Litter thrown into a sweeping robot's bin crosses a sloping steel sill, and grit must not fall through the gap between sill and bin. The sill is 42.6 mm long down its slope and is welded to a bulkhead at its upper edge and to the housing's walls at its ends. From its lower edge, the top of the bin's front wall lies 5 mm further back and 1 mm lower. The bin tips away about a shaft 554 mm behind and 182 mm below that edge, and its front wall sweeps a radius of 578 mm. The housing is 436 mm wide inside. From the bin's front wall back, felt strips on its sides leave 424 mm of width. Outdoor use, wet and gritty; 80 a year.

The gap opens and closes each time the bin tips, so I close it with a soft lip that needs no adjustment. It is a strip of 5 mm EPDM, which stands weather and water, cut by laser to 435 × 40.6 mm and bonded under the sill. There the thrown litter can't peel it off.

The strip starts 8 mm from the bulkhead, clear of the sill's weld, so most of its length is bonded. Its free edge reaches 6 mm beyond the sill. At 5.5 mm its tip would lie 578.1 mm from the shaft, just outside the bin's sweep. But the bin's front wall is folded from flats, and when the bin is shut it would stand 0.4 mm clear of that tip. The last 0.5 mm closes this gap. The strip is set against the shut bin while the adhesive is soft. The bin must then stay shut until the adhesive has cured, or the wall's bends push the strip back. Contact is then only nominal. So set, the tip lies 577.7 mm from the shaft, less than 0.5 mm inside the sweep. The bends brush it as they pass but can't fold it under, as it is 5 mm thick and stands out only 6 mm.

A strip 424 mm wide throughout leaves an opening of 6 × 4 mm at each end, between sill, felt and housing wall, and grit falls through it. The part that stands out beyond the sill is therefore 435 mm wide, 5.5 mm more on each side, and ends 0.5 mm from each housing wall. The bonded part stays 424 mm wide, clear of the welds at the sill's ends.

CAD program (CadQuery, mm):

```python
"""Bin floor seal. A rubber lip under the sill, set against the bin's front wall.

Drawn in the vehicle's coordinates: y runs back and z up, and the sill's lower edge lies at y = 1036, z = 512.
"""

import cadquery as cq

X = cq.Vector(1, 0, 0)
T5 = 4.76
BULKHEAD_Y = 1000
RUBBER = 5
THROAT_ZS = (545, 715)
HOUSING_X = 218
SILL = [(BULKHEAD_Y + T5, THROAT_ZS[0] - 4), (1036, 512)]
WIPER_T = 6
LIP, END_GAP = 6, 0.5  # the free edge reaches the shut bin's wall, and ends just short of the housing's walls


def across(line):
    """The plane of a plate that spans the housing along this line, and the line's length."""
    a, b = (cq.Vector(0, *point) for point in line)
    return cq.Plane(a, X, X.cross(b - a)), (b - a).Length


plane, length = across(SILL)
seal = (
    cq.Workplane(plane)
    .moveTo(0, (8 + length + LIP) / 2)
    .rect(2 * (HOUSING_X - WIPER_T), length + LIP - 8)
    .extrude(-RUBBER)
)
lip = (
    cq.Workplane(plane)
    .moveTo(0, length + LIP / 2)
    .rect(2 * (HOUSING_X - END_GAP), LIP)
    .extrude(-RUBBER)
)
result = seal.union(lip)  # shuts the openings in front of the felt
```
